Design the bare circuit board of a Wi-Fi desk cube. It stands upright behind a screen. Positions are seen from behind, from the cube's axis.
- Room: 39 mm square with 2 mm corners.
- 2 mm screws on a 34 mm square clamp it in the corners, within 2.2 mm of each screw. 1.4 mm pegs stand 17.4 left and right, 12.5 down.
- Three side-push switches, 8.8 apart, 15.75 up, with 0.8 mm pegs 4.25 apart.
- Keys above them must stop on the board at 17.7 up; one may bring 44 N.
- Radio module 25.5 x 18 mm, centred 3.8 up; its 6 mm antenna points left and wants no laminate under it.
- USB-C socket at the right edge, centred 2 up, with four soldered legs; 20 N inward.
- The screen's flat tail, up to 16 mm wide, folds round the lower edge.
- Space for thickness: 1.2 mm.
- Yearly need: 30,000.

The corners are the only places where the board is held, so it becomes a 38.4 mm square with four ears, in 1.2 mm FR4.

Between the upper ears the edge is cut back to 17.7 mm and serves as the keys' stop. The 44 N then reaches the screws in their 2.2 mm holes. From an outer key the nearer two take about three quarters of it, 17 N each, or 7 MPa on the laminate. Between the lower ears the edge lies 18.4 mm down, which leaves the tail room to fold inside the case.

A notch 6 mm deep and 19 mm high takes the laminate from under the antenna, with 0.5 mm to spare at each end. Peg holes are 1.6 mm, so the pegs place the board before the screws clamp it.

Slots take the USB socket's four legs, which carry the plug's push in shear better than surface pads would. Small round holes place the socket and the switches for soldering.

The part in CadQuery (millimetres):

```python
"""Main board."""

import cadquery as cq

SIDE = 43.0
MID = SIDE / 2
SCREW_PITCH = 34.0
CLEAR_D = 2.2
BOSS_R = 2.2
SCREW_OFF = SCREW_PITCH / 2
BOSS_IN = SCREW_OFF - BOSS_R
BOARD_W, BOARD_LOW, BOARD_THICK, BOARD_R, NOTCH_R = 38.4, -18.4, 1.2, 1.7, 1.0
MODULE_WIDE = 18.0
MODULE_UP = 3.8
ANTENNA_LONG = 6.0
ANTENNA_PLAY = 0.5
POST_PITCH = 25.0
PEG_PITCH = 34.8
PEG_HOLE = 1.6
KEY_PITCH = 8.8
KEY_FLANGE_THICK = 0.9
KEY_FREE = 0.25
KEY_WALL = 2.05  # the top wall, with its draft, over the flange
KEY_STROKE = 0.6
CUSHION_THICK = 1.5
CUSHION_SUNK = 1.0
KEY_X = (-KEY_PITCH, 0.0, KEY_PITCH)
SWITCH_PEG_PITCH, SWITCH_PEG_HOLE = 4.25, 0.9
PLUNGER_TIP = 2.05
KEY_SEAT = MID - KEY_WALL - KEY_FREE - KEY_FLANGE_THICK  # underside of the cap's flange
CUSHION_UP = KEY_SEAT + CUSHION_SUNK - CUSHION_THICK
SWITCH_UP = CUSHION_UP - PLUNGER_TIP
BOARD_TOP = KEY_SEAT - KEY_STROKE
USB_LEG_PITCH, USB_LEGS, USB_SLOT = 8.64, ((3.13, 1.7), (-1.05, 1.2)), 0.6  # legs: place, length of the slot
USB_PEG_PITCH, USB_PEG_AT, USB_PEG_HOLE = 5.78, 2.6, 0.65
USB_OUT, USB_UP = 17.0, 2.0
CORNERS = ((1, 1), (-1, 1), (-1, -1), (1, -1))
BOARD_HOLES = {CLEAR_D: [(a * SCREW_OFF, b * SCREW_OFF) for a, b in CORNERS], PEG_HOLE: [(a * PEG_PITCH / 2, -POST_PITCH / 2) for a in (-1, 1)]}


def rounded_plate(width, height, radius, x=0.0, y=0.0):
    return (
        cq.Workplane("XY")
        .center(x, y)
        .rect(width, height)
        .extrude(BOARD_THICK)
        .edges("|Z")
        .fillet(radius)
    )


board = rounded_plate(BOARD_W, BOARD_W, BOARD_R)

for y in (BOARD_TOP + MID / 2, BOARD_LOW - MID / 2):  # between the ears: the keys' stop, and the way for the tail
    board = board.cut(rounded_plate(2 * BOSS_IN, MID, NOTCH_R, y=y))

# the antenna stands free of the laminate
board = board.cut(
    rounded_plate(2 * ANTENNA_LONG, MODULE_WIDE + 2 * ANTENNA_PLAY, NOTCH_R, x=-BOARD_W / 2, y=MODULE_UP)
)

for d, places in BOARD_HOLES.items():
    board = board.pushPoints(places).circle(d / 2).cutBlind(BOARD_THICK)

board = (
    board.pushPoints([(x + a * SWITCH_PEG_PITCH / 2, SWITCH_UP) for x in KEY_X for a in (-1, 1)])
    .circle(SWITCH_PEG_HOLE / 2)
    .cutBlind(BOARD_THICK)
    .pushPoints([(USB_OUT - USB_PEG_AT, USB_UP + a * USB_PEG_PITCH / 2) for a in (-1, 1)])
    .circle(USB_PEG_HOLE / 2)
    .cutBlind(BOARD_THICK)
)

for back, long in USB_LEGS:
    board = (
        board.pushPoints([(USB_OUT - back, USB_UP + a * USB_LEG_PITCH / 2) for a in (-1, 1)])
        .slot2D(long, USB_SLOT)
        .cutBlind(BOARD_THICK)
    )

result = board
```
